- A householder lifts this with one finger to free a lantern's door; let down, it holds the door shut.
- Datum: pivot centre on the door's front face; x toward the fixed post, y forward.
- Pivot: 4 mm shoulder, 5.6 mm head. A spring washer keeps the part 0.7 mm off the door.
- Keeper on the post: from x 8.3 to 18.3, its tongue's rear face at y 3.2. Below, a 45° slope stops the part: at y 2.6 the slope is 5.3 mm under pivot level. The part should come to rest there 2 to 3° below level.
- Lantern's side face: x 19.6. The finger comes from beyond it.
- Limits: x 60, y 35.
- Load: 10 N outward pull on the door, taken at the tongue.
- Bare hands, rain; 400 a year.

Between washer and tongue there is 2.5 mm. Brass strip 1.9 mm thick fits with 0.6 mm to spare, and C260 takes a tight curl without cracking. The blank is laser-cut, curled and tumbled smooth for the finger.

The strip is 9 mm wide. Its lower edge then meets the slope with the lever 2.5° below level, where it wedges and draws the door in.

The weakest section is at the 4.2 mm pivot hole, which runs free on the 4 mm shoulder. A 10 N pull at the middle of the keeper gives 133 N·mm / 2.9 mm³ = 46 MPa.

The grip is a 300° curl of 6.3 mm outside radius, centred at x 35.5. It starts nearly 10 mm beyond the lantern's side, so a finger can get under it, and it hides the strip's cut end. The tail ends 5.5 mm behind the pivot, with rounded corners.

The part in OpenSCAD (millimetres):

```openscad
// Latch lever. The pivot's axis is x = 0, as in the brief, but y = 0 is the
// lever's rear face, 0.7 mm off the door, and forward is -y.

$fn = 96;

STRIP = 1.9;
LATCH_CORNER = 2;
LEVER_W = 9;
LEVER_TAIL = 5.5;
LEVER_REACH = 35.5;
GRIP_R = 6.3;
GRIP_CURL = 300;
PIVOT_D = 4;
PIVOT_PLAY = 0.2;

eps = 0.01;

// Point of the grip's curl: it starts at +y and runs round by +x.
function curl(r, angle) =
    [LEVER_REACH + r * cos(90 - angle), -GRIP_R + r * sin(90 - angle)];

inner_r = GRIP_R - STRIP;
curl_steps = ceil($fn * GRIP_CURL / 360);

module profile() {
    polygon(concat(
        [[-LEVER_TAIL, 0]],
        [for (i = [0 : curl_steps]) curl(GRIP_R, GRIP_CURL * i / curl_steps)],
        [for (i = [curl_steps : -1 : 0]) curl(inner_r, GRIP_CURL * i / curl_steps)],
        [[-LEVER_TAIL, -STRIP]]
    ));
}

// Waste outside the rounded tail corner at +z.
module corner_waste() {
    translate([-LEVER_TAIL + LATCH_CORNER, 0, LEVER_W / 2 - LATCH_CORNER])
        rotate([90, 0, 0])
            linear_extrude(height = 4 * STRIP, center = true)
                difference() {
                    translate([-LATCH_CORNER - eps, 0])
                        square(LATCH_CORNER + eps);
                    circle(r = LATCH_CORNER);
                }
}

module pivot() {
    rotate([90, 0, 0])
        cylinder(h = 4 * STRIP, d = PIVOT_D + PIVOT_PLAY, center = true);
}

difference() {
    linear_extrude(height = LEVER_W, center = true)
        profile();
    corner_waste();
    mirror([0, 0, 1])
        corner_waste();
    pivot();
}
```
